One side of a robot's forearm carries cables to the wrist and needs a lid. Take the forearm's flat side face as zero height and the centre of its rear round as origin, x towards the wrist.

The face has a 50 mm radius at each end, with centres 201 mm apart, a straight lower edge, and an upper edge hollowed at 480 mm radius. M3 threads, 8 mm deep, sit at x 0 and x 201, 45 mm above and below the centre line. The face is a rim 5.5 mm wide round an open room, with a 9 mm boss at each thread. The cables wind flat round the wrist's axis and rise 3.3 mm above the face; they mustn't rub.

The forearm reaches through a machine's hatch 200 mm wide, and everything but this lid takes 138 mm of that, so screw heads shouldn't stick out and catch. Chips and oil mist must stay out; a 1.5 mm foam gasket, squeezed by a third, is planned. It will get knocks. Quantity: 300 a year.

Knocks at the hatch rule out a thin plastic lid. At 300 a year the part is a sand casting in A356, with only its joint and screw seats machined.

The height adds up from inside: 4.2 mm of room over the face, 0.9 more than the cables need, and a 3.8 mm skin make 8 mm. The outer edge is rounded at 6 mm so that it slides off the hatch.

The screws stand only 5 mm from the edge. A closed pocket for their heads would leave about 1 mm of metal outside it, so each head lies in a 7.5 mm notch that opens to the side. The seat is 3 mm up and an M3 head 3 mm high, so it ends 2 mm below the top. A seat at 4 mm would leave it 1 mm below the top, but that isn't deep enough: the edge is already rounding off there, and the head's outer rim would stand 0.1 to 0.2 mm out of the round, where it can catch. The seat at 3 mm puts the head about 0.6 mm inside the round. An M3 x 10 screw then reaches 7 mm into the 8 mm thread.

The gasket lies in a 1 mm step behind a 1.5 mm land. The step passes inside the screws, which clamp metal on metal.

The part in FreeCAD (millimetres):

```python
"""Loom cover. z = 0 is the forearm's face; x starts 179 mm behind the centre of the rear round, and y points down."""

import FreeCAD as App
import Part
from FreeCAD import Vector
from math import asin, cos, radians, sin, tan

FOREARM_LENGTH = 380  # from the elbow's axis, where x is 0, to the wrist's
STOCK = 2.5  # on the machined faces of castings
DRAFT = 1.2
CLEARANCE = {3: 3.4, 4: 4.5, 5: 5.5, 6: 6.6, 8: 9.0, 12: 13.5}


def rise(run, draft=DRAFT):
    return run * tan(radians(draft))


RIM_LAND = 1.5
GASKET_REBATE = 1

FOREARM_R, FOREARM_REAR, DISH_R = 50, 179, 480
DEPTH, EDGE, SHELL = 8, 6, 3.8  # left cover: depth, edge radius, wall
SIDE_BOLTS = [(x, z) for x in (FOREARM_REAR, FOREARM_LENGTH) for z in (-45, 45)]


def forearm_outline(inset=0.0, level=0.0):
    """The forearm seen from the left: round ends, a straight belly and a dished top."""
    r, half = FOREARM_R - inset, (FOREARM_LENGTH - FOREARM_REAR) / 2
    reach = DISH_R + FOREARM_R
    lean = asin(half / reach)
    belly_front = Vector(FOREARM_LENGTH, r, level)
    belly_rear = Vector(FOREARM_REAR, r, level)
    dish_rear = Vector(FOREARM_REAR + r * sin(lean), -r * cos(lean), level)
    dish_middle = Vector(FOREARM_REAR + half, reach - r - reach * cos(lean), level)
    dish_front = Vector(FOREARM_LENGTH - r * sin(lean), -r * cos(lean), level)
    return Part.Wire([
        Part.LineSegment(belly_front, belly_rear).toShape(),
        Part.Arc(belly_rear, Vector(FOREARM_REAR - r, 0, level), dish_rear).toShape(),
        Part.Arc(dish_rear, dish_middle, dish_front).toShape(),
        Part.Arc(dish_front, Vector(FOREARM_LENGTH + r, 0, level), belly_front).toShape(),
    ])


def dome(inset, start, top, edge):
    """A cover's body from its outline: drafted sides, and a round top edge."""
    foot = forearm_outline(inset, start)
    head = forearm_outline(inset + rise(top - start), top)
    body = Part.makeLoft([foot, head], True, True)
    return body.makeFillet(edge, [e for e in body.Edges if e.BoundBox.ZMin > top - 0.01])


SIDE_SCREW_SEAT, NOTCH = 3, 7.5  # the seat is low enough to keep the heads inside the edge's round
SCREW_LAND, REBATE_CORNER = 5.6, 2.6


def side_notch(x, z):
    """The screws' heads lie in notches that open to the cover's edge."""
    length, width = NOTCH, NOTCH + 8
    y = z * (1 + 4 / abs(z))
    notch = Part.makeBox(length, width, DEPTH - SIDE_SCREW_SEAT + 1,
                         Vector(x - length / 2, y - width / 2, SIDE_SCREW_SEAT))
    return notch.makeFillet(NOTCH / 2 - 0.25, [e for e in notch.Edges if e.BoundBox.ZLength > 1])


def screw_land(x, z):
    """The metal left round a screw, open to the cover's edge."""
    r = SCREW_LAND / 2
    a, b = Vector(x - r, 1.2 * z, 0), Vector(x - r, z, 0)
    c, d = Vector(x + r, z, 0), Vector(x + r, 1.2 * z, 0)
    outline = Part.Wire([
        Part.LineSegment(a, b).toShape(),
        Part.Arc(b, Vector(x, z - r * z / abs(z), 0), c).toShape(),
        Part.LineSegment(c, d).toShape(),
        Part.LineSegment(d, a).toShape(),
    ])
    return Part.Face(outline).extrude(Vector(0, 0, GASKET_REBATE))


def side_rebate():
    """The gasket's room. It passes inside the screws, which clamp metal on metal."""
    rebate = Part.Face(forearm_outline(RIM_LAND)).extrude(Vector(0, 0, GASKET_REBATE))
    for x, z in SIDE_BOLTS:
        rebate = rebate.cut(screw_land(x, z))
    corners = []
    for e in rebate.Edges:
        if e.BoundBox.ZLength < GASKET_REBATE / 2:
            continue
        p = e.CenterOfMass
        if any(abs(p.x - x) < SCREW_LAND and 1 < (p.y - z) * z / abs(z) for x, z in SIDE_BOLTS):
            corners.append(e)
    return rebate.makeFillet(REBATE_CORNER, corners)


def side_cover_room():
    room = dome(SHELL + 1, -STOCK, DEPTH - SHELL, EDGE - SHELL)
    # drafted screw bosses, 13 across at their tips
    height = DEPTH + STOCK
    for x, z in SIDE_BOLTS:
        room = room.cut(Part.makeCone(13 / 2, 13 / 2 + 2 * rise(height), height, Vector(x, z, -STOCK)))
    return room


cover = dome(0, 0, DEPTH, EDGE)
cover = cover.cut(side_cover_room())
cover = cover.cut(side_rebate())
for x, z in SIDE_BOLTS:
    cover = cover.cut(side_notch(x, z))
    cover = cover.cut(Part.makeCylinder(CLEARANCE[3] / 2, SIDE_SCREW_SEAT + 1, Vector(x, z, -1)))

result = cover.removeSplitter()
Part.show(result)
```
